Each end of a magnet rotor needs a plate that stops the end magnets creeping round, protects their glass band at assembly, and offers metal to drill for balancing.

Datum: the plate's outer face on the axis, z toward the magnets, angles from the shaft's dowel. The shaft seat is 45.04 mm. A 4 mm dowel stands out of it to radius 25.0 mm at z 4. One plate's outer face rests on a collar only 46 mm across.

Six magnets, 50° wide, lie between radius 44 and 54 mm on an 88 mm core, centred at −4.17° and every 60° on. The far end looks the same once the plate is turned over. The band is wound at radius 54 mm, 0.4 mm thick, and must run onto the plate. The stator bore is 110 mm.

Peak torque pushes each magnet with 57 N. The rotor reaches 120 °C. Make 3,000 a year.

Steel here would short-circuit the end magnets' field, so the plate is 6061-T6 aluminium, turned from bar. A raised rim is then milled away to leave six lugs, and the keyway is broached.

The lugs are 7.4 mm wide and 3 mm high, at 25.8° and every 60° on, midway between the magnets. At their roots they have about 0.2 mm on each side. A 57 N push shears one at under 1 MPa.

The bore is 44.96 mm, a shrink of 0.08 mm. At 120 °C the aluminium outgrows the shaft by 0.05 mm, so 0.03 mm of grip remains, and the dowel in its 4.1 mm keyway keeps the angle.

The first 4 mm of the 8 mm body is 109.4 mm across, 0.3 mm proud of the band, with a 1.5 mm lead-in. The rest is 108 mm, for the band. The outer bore edge stays square, because the collar gives only 0.5 mm of support.

CAD program (CadQuery, mm):

```python
"""Side plate. Its keyway sets its lugs to the shaft. The end magnets lie between the lugs, and a comb laid from lug to lug steps the others while they are bonded."""

import cadquery as cq

EDGE = 0.5
SHRINK, LIGHT_SHRINK = 0.04, 0.08  # interference of the small shrink fits in steel, and in aluminium
STATOR_BORE = 110
SLOTS = 36
CORES, POLES = 6, 6
CORE_OD = 88
CORE_SEAT_D = 45
MAGNET_OD = 108
SKEW_STEP = 360 / SLOTS / CORES  # the six rings together skew the rotor by one slot
RING_ANGLES = [(k - (CORES - 1) / 2) * SKEW_STEP for k in range(CORES)]  # the middle of a north pole lies on the shaft's keyways
SIDE_PLATE_T, SIDE_PLATE_BORE, LUG_H, LUG_W = 8, CORE_SEAT_D + SHRINK - LIGHT_SHRINK, 3, 7.4
LUG_R = CORE_OD / 2 + 0.5
GUARD_D, GUARD_L, GUARD_LEAD_IN = STATOR_BORE - 0.6, 4, 1.5  # the plates' rims stand proud of the band, and lead the rotor through the stator
SIDE_PLATE_RIM = [(GUARD_D / 2 - GUARD_LEAD_IN, 0), (GUARD_D / 2, GUARD_LEAD_IN), (GUARD_D / 2, GUARD_L), (MAGNET_OD / 2, GUARD_L), (MAGNET_OD / 2, SIDE_PLATE_T)]
PLATE_PIN_D = 4
PLATE_PIN_OUT = 2.5
PLATE_KEYWAY_W, PLATE_KEYWAY_TO = PLATE_PIN_D + 0.1, CORE_SEAT_D / 2 + PLATE_PIN_OUT + 0.5


lugs = (
    cq.Workplane("XY")
    .workplane(offset=SIDE_PLATE_T)
    .polarArray(MAGNET_OD / 2, RING_ANGLES[0] + 180 / POLES, 360, POLES)
    .rect(30, LUG_W)
    .extrude(LUG_H)
    .intersect(
        cq.Workplane("XY")
        .workplane(offset=SIDE_PLATE_T)
        .circle(MAGNET_OD / 2)
        .circle(LUG_R)
        .extrude(LUG_H)
    )
)
keyway = cq.Workplane("XY").box(PLATE_KEYWAY_TO, PLATE_KEYWAY_W, SIDE_PLATE_T, centered=(False, True, False))

plate = (
    cq.Workplane("XZ")
    .polyline([*SIDE_PLATE_RIM, (SIDE_PLATE_BORE / 2, SIDE_PLATE_T), (SIDE_PLATE_BORE / 2, 0)])
    .close()
    .revolve(360, (0, 0), (0, 1))
    .faces(">Z")
    .edges(cq.selectors.RadiusNthSelector(0))
    .chamfer(EDGE)  # the outer edge stays square, for the collar
    .union(lugs)
    .cut(keyway)
)

result = plate
```
